400,000 a year, four to a kit. A toy quadcopter's upper and lower shells each end, beyond every motor, in a half-round tip. This part slides over the pair and holds the shells together against 0.25 N of rotor thrust and the knocks of a crash. A child must be able to push it on and pull it off many times.

Distances run outward from the flat seat at the tips' root. The paired tips are a cone of radius 2.2 mm at 0 and 1.45 mm at 23. Each half has two pads on its crown, 0.8 wide and 0.125 high, from 1 to 5 and from 14 to 18 mm. From 22.1 mm on, the tip has flats that another part needs, so stay off them.

That part, a guard, also grips this one's outside from about 19 mm outward, on three lands. They lie on a cone 4.80 mm across at 18.6 mm and 4.58 at 22.

Holding two halves together without a latch suggests a tapered tube. The bore follows the tips with 0.08 mm of play all round, while the pads stand 0.125 mm high. The tube must therefore spring oval by 0.045 mm at each pad, and that is its grip. With a taper of 0.033 mm of radius per millimetre, the grip is gone after 1.4 mm of pull, so small hands can remove it.

PP suits this: it can be sprung many times without cracking. The wall is 0.75 mm over most of the length, thin enough to go oval.

It is 22 mm long and ends just short of the flats. Its outside there is 4.63 mm across, so the guard's lands bite by 0.025 mm. Toward the root it swells to 6.3 mm, and the bore has a small lead-in for the tips.

The part is injection moulded over one core pin, which shuts off on the cavity at the narrow end. The taper of the bore serves as draft.

CAD program (CadQuery, mm):

```python
"""Sleeve. Slides up to the flat seat at the tips' root and clamps the two half-round tips together on their pads. Its axis is z, the wide end at 0."""

import cadquery as cq

TIP_ROOT, TIP_END, TIP_R0, TIP_R1 = 8, 32, 2.2, 1.45
SLEEVE_L, SLEEVE_R0, SLEEVE_WALL, SLEEVE_PLAY = 22, 3.15, 0.75, 0.08


def tip_radius(x):
    return TIP_R0 + (TIP_R1 - TIP_R0) * (x - TIP_ROOT) / (TIP_END - 1 - TIP_ROOT)


def sleeve_radius(z):
    return tip_radius(TIP_ROOT + z) + SLEEVE_PLAY + SLEEVE_WALL


bore0, bore1 = (tip_radius(TIP_ROOT + z) + SLEEVE_PLAY for z in (0.5, SLEEVE_L))
waist = (sleeve_radius(6), 6)
rim = (sleeve_radius(SLEEVE_L), SLEEVE_L)

section = (
    cq.Sketch()
    .polygon([(bore0 + 0.2, 0), (SLEEVE_R0, 0), waist, rim, (bore1, SLEEVE_L), (bore0, 0.5), (bore0 + 0.2, 0)])
    .vertices(cq.selectors.NearestToPointSelector((*waist, 0)))
    .fillet(30)
    .reset()
    .vertices(cq.selectors.NearestToPointSelector((*rim, 0)))
    .fillet(0.2)
    .reset()
)

sleeve = cq.Workplane("XZ").placeSketch(section).revolve(360, (0, 0, 0), (0, 1, 0))

result = sleeve
```
